This is a robot's turning forearm, with the wrist bolted to its front and an 18 mm cable bundle inside. Measure rearward from the wrist's face.

- Wrist: recess 170.2 mm, 8 deep; sixteen M12 on a 212 circle; one 12 mm dowel on that circle, midway between two threads.
- Gauge pin, 6 mm, at 375, on the dowel's side: it lines up with a pin on the housing when the tube is at zero.
- Lip seal on 180 mm, at 400 to 415.
- Taper roller bearings: bore 150 at 417 to 455, bore 120 at 784 to 813.
- Gear, bore 109.92, at 813 to 886, with a key 28 x 16 x 63.
- Nut M95x2, 17 wide, behind the gear.
- Lip seal on 90 mm, at 945 to 957.

It carries 500 kg at 1,035 mm in front of the face, and 340 kg (wrist and tube) at 169 mm in front. The gear turns it ±300° with 3,600 N m, 6,000 at peak. Fitters must reach the cables about 300 mm behind the face. The shop is dusty. We make 600 a year.

The tube needs a flange, a cable way and a row of journals in one piece. At 600 a year I cast it hollow in ductile iron, then turn it and grind the seats.

The flange is 240 mm across and 20 thick, with clearance holes, so the M12 screws go in from behind. A raw casting is neither flat nor square enough for their heads, so the back of the flange has 3 mm of stock, turned off flat to 20 thick from the rim in to 190 mm diameter. The heads reach in to 194. The bore is 148 mm in front and narrows to about 60 at the rear, following the smaller journals.

The load stands still while the tube turns, which makes loose inner rings creep. Both bearing journals are therefore 0.04 mm over size, 150.04 and 120.04.

Bending is worst just behind the front bearing, where the tube is 136 mm outside and 103 inside. There 23.1 kN x 0.354 m = 8.2 kN m gives about 50 MPa, low enough for shocks.

An 88 x 48 mm window at 303 mm gives access to the cables. It sits in a flat pad with two M6 threads for a cover.

The part in build123d (millimetres):

```python
"""Arm tube. z runs rearward, with the wrist's face at z = -631; the dowel is on the +y side."""

import functools
import math
from collections import namedtuple
from build123d import *

def polar(radius, angle, centre=(0, 0)):
    return (centre[0] + radius * math.cos(math.radians(angle)), centre[1] + radius * math.sin(math.radians(angle)))


def ring(count, radius, start=0, centre=(0, 0)):
    return [polar(radius, start + 360 * k / count, centre) for k in range(count)]


FOREARM = 1056
STOCK = 3  # machining allowance on castings
TUBE_RACE = 0.04
PITCH = {3: 0.5, 4: 0.7, 5: 0.8, 6: 1, 8: 1.25, 10: 1.5, 12: 1.75, 16: 2, 20: 1.5, 24: 3, 42: 2}
CLEAR = {3: 3.4, 4: 4.5, 5: 5.5, 6: 6.6, 8: 9, 10: 11, 12: 13.5, 16: 17.5, 24: 30}
DOWEL_D, DOWEL_L = 12, 24
SYNC_D, SYNC_DEPTH = 6, 8  # seat for the gauge pin, which lines up with the housing's pin when the tube is at zero
Gear = namedtuple("Gear", "module teeth lo hi shift backlash", defaults=(0, 0.1))
SET_BACKLASH = 0.04
TUBE_WHEEL = Gear(5, 44, 3, 73, -0.3, SET_BACKLASH)
Key = namedtuple("Key", "width height length sunk")  # round-ended, as DIN 6885 A
TUBE_KEY = Key(28, 16, 63, 10)
TUBE_KEY_X = 216
FRONT_BEARING, REAR_BEARING = (150, 210, 38), (120, 165, 29)
FRONT_SEAL = (180, 215, 15)
TAIL_SEAL = (90, 110, 12)
BARREL_FRONT = -232
FRONT_BEARING_X = -214
CASE_FLOOR = 182
TUBE_FACE, TUBE_FLANGE_D, TUBE_FLANGE_T, TUBE_SPIGOT, TUBE_END = 425 - FOREARM, 240, 20, 170, 330
TUBE_SCREWS, TUBE_DOWEL = ring(16, 106, 11.25), ring(1, 106, 90)
TUBE_WHEEL_SEAT, LOCK_THREAD = 110, 95
TUBE_WINDOW, TUBE_PAD_Y = (-328, 0), -108
TUBE_COVER_SCREWS = [(-56, 0), (56, 0)]
WAYS = {"+x": (1, 0, 0), "-x": (-1, 0, 0), "+y": (0, 1, 0), "-y": (0, -1, 0), "+z": (0, 0, 1), "-z": (0, 0, -1)}
CUT = Mode.SUBTRACT
Seat = namedtuple("Seat", "way level points d height cored spigot lead", defaults=(STOCK, 0, 0, 0))
Flat = namedtuple("Flat", "way level box height corner", defaults=(STOCK, 0))
Drill = namedtuple("Drill", "way level points d depth thread ream sink flat frame", defaults=(0, False, 0, False, Location()))
Keyseat = namedtuple("Keyseat", "way level points key")
Groove = namedtuple("Groove", "way level lines width height")


def tapped(way, level, points, d, thread):
    return Drill(way, level, points, d, thread + 3 * PITCH[d], thread)


def reamed(way, level, points, d=DOWEL_D, depth=DOWEL_L / 2 + 2):
    return Drill(way, level, points, d, depth, ream=True)


def point(way, level, uv):
    u, v = uv
    return {"x": (level, u, v), "y": (u, level, v), "z": (u, v, level)}[way[-1]]


def spot(way, level, uv=(0, 0), turn=0):
    """A place on a face that looks along way; uv are the other two coordinates, in the order x, y, z."""
    return Plane(point(way, level, uv), (0, 1, 0) if way[-1] == "x" else (1, 0, 0), WAYS[way]).location * Rot(0, 0, turn)


def shifted(points, by):
    return [(u + by[0], v + by[1], *radius) for u, v, *radius in points]


def belt(circles):
    """The outline that wraps circles (u, v, radius) anticlockwise; a negative radius is a hollow."""
    normals = []
    for (u0, v0, r0), (u1, v1, r1) in zip(circles, circles[1:] + circles[:1]):
        normals.append(math.degrees(math.atan2(v1 - v0, u1 - u0) - math.acos((r0 - r1) / math.hypot(u1 - u0, v1 - v0))))
    with BuildSketch() as sketch:
        with BuildLine():
            for k, (u, v, r) in enumerate(circles):
                before, after, (*following, next_r) = normals[k - 1], normals[k], circles[(k + 1) % len(circles)]
                if r:
                    turn = (after - before) % 360 - 360 * (r < 0)
                    ThreePointArc(*(polar(r, before + turn * share, (u, v)) for share in (0, 0.5, 1)))
                Line(polar(r, after, (u, v)), polar(next_r, after, following))
        make_face()
    return sketch.sketch


def outline(corners):
    """A polygon of corners (u, v) or (u, v, radius)."""
    if sum(a[0] * b[1] - a[1] * b[0] for a, b in zip(corners, corners[1:] + corners[:1])) < 0:
        corners = corners[::-1]
    circles = []
    for before, (u, v, *radius), after in zip(corners[-1:] + corners, corners, corners[1:] + corners[:1]):
        centre, r = Vector(u, v), sum(radius)
        back, on = (Vector(before[:2]) - centre).normalized(), (Vector(after[:2]) - centre).normalized()
        if r:
            centre += (back + on) * (r / abs(on.cross(back).Z))
        circles.append((centre.X, centre.Y, math.copysign(r, on.cross(back).Z)))
    return belt(circles)


def oblong(box, radius=0):
    u0, v0, u1, v1 = box
    return outline([(u0, v0, radius), (u1, v0, radius), (u1, v1, radius), (u0, v1, radius)])


def slab(axis, lo, hi, sketch, edges=(0, 0)):
    """A sketch extruded from lo to hi along an axis, with the edges of its two ends rounded."""
    plane = {"x": Plane.YZ.offset(lo), "y": Plane.XZ.offset(-lo), "z": Plane.XY.offset(lo)}[axis]
    with BuildPart() as body:
        extrude(plane * sketch, hi - lo, dir=WAYS["+" + axis])
        for end, radius in zip((0, -1), edges):
            if radius:
                fillet([e for face in body.faces().group_by(Axis((0, 0, 0), WAYS["+" + axis]))[end] for e in face.edges()], radius)
    return body.part


def turned(profile, at=Location()):
    """A profile of (radius, z) revolved about z."""
    with BuildPart() as body:
        revolve(Plane.XZ * outline(profile), Axis.Z)
    return at * body.part


def stepped(start, outside, bore=(), edge=1):
    """The profile of a turned piece from its steps (diameter, up to z), with every outer corner chamfered."""
    def chain(steps):
        return [p for (d, z), low in zip(steps, [start] + [z for _, z in steps]) for p in ((d / 2, low), (d / 2, z))]

    corners, profile = chain(outside) + chain(bore or [(0, outside[-1][1])])[::-1], []
    for before, here, after in zip(corners[-1:] + corners, corners, corners[1:] + corners[:1]):
        back, on = Vector(before) - Vector(here), Vector(after) - Vector(here)
        size = min(edge, round(0.4 * min(back.length, on.length), 1))
        if here[0] and size and on.cross(back).Z > 0:
            profile += [(here[0] + way.X * size, here[1] + way.Y * size) for way in (back.normalized(), on.normalized())]
        else:
            profile.append(here)
    return profile


def key_shape(key, height):
    with BuildPart() as body:
        with BuildSketch():
            SlotOverall(key.length, key.width, rotation=90)
        extrude(amount=height)
    return body.part


def cutters(feature):
    """What one machined feature takes away."""
    if isinstance(feature, (Flat, Groove)):
        ends = sorted((feature.level, feature.level + (feature.height + 1) * sum(WAYS[feature.way])))
        shapes = [oblong(feature.box, feature.corner)] if isinstance(feature, Flat) else [belt([(*end, feature.width / 2) for end in line]) for line in feature.lines]
        return [slab(feature.way[1], *ends, shape) for shape in shapes]
    if isinstance(feature, Keyseat):
        tool = key_shape(feature.key, feature.key.height)
    elif isinstance(feature, Seat):
        r, core, top, lead = feature.d / 2, feature.spigot / 2, feature.height, feature.lead
        wall = [(r, top - lead), (r + lead, top), (r + lead, top + 1)] if lead and not core else [(r, top + 1)]
        stub = [(core - lead, top + 1), (core - lead, top), (core, top - lead)] if lead and core else [(core, top + 1)]
        tool = turned([(core, 0), (r, 0), *wall, *stub])
    else:
        r = feature.d / 2
        core = r - PITCH[feature.d] / 2 if feature.thread else r
        mouth = [(feature.sink / 2, 0), (r, r - feature.sink / 2)] if feature.sink else [(r, 0)]
        thread = [(r, -feature.thread), (core, -feature.thread)] if feature.thread else []
        tool = turned([(0, 0), *mouth, *thread, (core, -feature.depth), (0, -feature.depth - 0.6 * core * (not feature.flat))])
        return [feature.frame * spot(feature.way, feature.level, uv) * tool for uv in feature.points]
    return [spot(feature.way, feature.level, uv) * tool for uv in feature.points]


def machine(features):
    """Cuts the features from the part that is being built."""
    add([tool for feature in features for tool in cutters(feature)], mode=CUT)


TUBE_BACK, TUBE_COLLAR, TUBE_NUT_X = TUBE_FACE + TUBE_FLANGE_T, BARREL_FRONT - 4, CASE_FLOOR + TUBE_WHEEL.hi
TUBE_NOSE = [(TUBE_SPIGOT / 2 - 1, TUBE_FACE - 6), (TUBE_SPIGOT / 2, TUBE_FACE - 5), (TUBE_SPIGOT / 2, TUBE_FACE), (TUBE_FLANGE_D / 2 - 1, TUBE_FACE), (TUBE_FLANGE_D / 2, TUBE_FACE + 1), (TUBE_FLANGE_D / 2, TUBE_BACK + 2)]
TUBE_JOURNALS = [(108, TUBE_COLLAR)] + stepped(TUBE_COLLAR - 9, [(230, TUBE_COLLAR), (FRONT_SEAL[0], FRONT_BEARING_X), (FRONT_BEARING[0] + TUBE_RACE, -172), (136, 145), (REAR_BEARING[0] + TUBE_RACE, CASE_FLOOR - 1), (TUBE_WHEEL_SEAT, TUBE_NUT_X - 4), (LOCK_THREAD, TUBE_NUT_X + 22), (TAIL_SEAL[0], TUBE_END)])[4:-2]
TUBE_SKIN = [(91, TUBE_BACK + STOCK, 3), (92, -430, 900), (105, -262, 100), (105, TUBE_COLLAR + STOCK)]
TUBE_BORE = [(30, TUBE_END), (31, 130, 60), (50, 70, 60), (52, -225, 40), (74, -275, 40), (74, TUBE_FACE - 6)]
ARM_TUBE_CUTS = [
    Seat("+z", TUBE_BACK, [(0, 0)], TUBE_FLANGE_D + 10, spigot=190),  # the flange's back, turned flat for the screws' heads
    Keyseat("+x", TUBE_WHEEL_SEAT / 2 - TUBE_KEY.sunk, [(0, TUBE_KEY_X)], TUBE_KEY),
    reamed("+y", 105, [(0, TUBE_COLLAR - 20)], SYNC_D, SYNC_DEPTH),
    Drill("-z", TUBE_FACE, TUBE_SCREWS, CLEAR[12], TUBE_FLANGE_T + 1),
    reamed("-z", TUBE_FACE, TUBE_DOWEL),
    tapped("-x", TUBE_PAD_Y, [(z, x) for x, z in shifted(TUBE_COVER_SCREWS, TUBE_WINDOW)], 6, 12),
]


@functools.cache
def arm_tube_casting():
    rough = [(93, TUBE_COLLAR + STOCK), (93, FRONT_BEARING_X + STOCK), (78, FRONT_BEARING_X + STOCK), (78, -169), (71, -162), (71, 148), (63, 156), (63, 184), (58, 190), (58, 254), (50.5, 262), (50.5, 280), (48, 284), (48, TUBE_END)]
    nose = [(88, TUBE_FACE - 6), (88, TUBE_FACE - STOCK), (TUBE_FLANGE_D / 2 + STOCK, TUBE_FACE - STOCK), (TUBE_FLANGE_D / 2 + STOCK, TUBE_BACK + STOCK)]
    x, z = TUBE_WINDOW
    with BuildPart() as tube:
        add(turned([(0, TUBE_FACE - 6), *nose, *TUBE_SKIN, *rough, (0, TUBE_END)]))
        add(slab("x", -94, -70, oblong((z - 32, TUBE_BACK + 18, z + 32, x), 14), (5, 0)))
        add(slab("x", TUBE_PAD_Y, -60, belt([(z, x - 35, 39), (z, x + 35, 39)]), (2, 0)))
        add(turned([(0, TUBE_END), *TUBE_BORE, (0, TUBE_FACE - 6)]), mode=CUT)
        add(slab("x", -120, -40, belt([(z, x - 20, 24), (z, x + 20, 24)])), mode=CUT)
    return tube.part


with BuildPart() as tube:
    add(arm_tube_casting())
    for path in (TUBE_NOSE, TUBE_JOURNALS):
        add(turned([*path, (130, path[-1][1]), (130, path[0][1] - 1)]), mode=CUT)
    machine(ARM_TUBE_CUTS)

result = tube.part
```
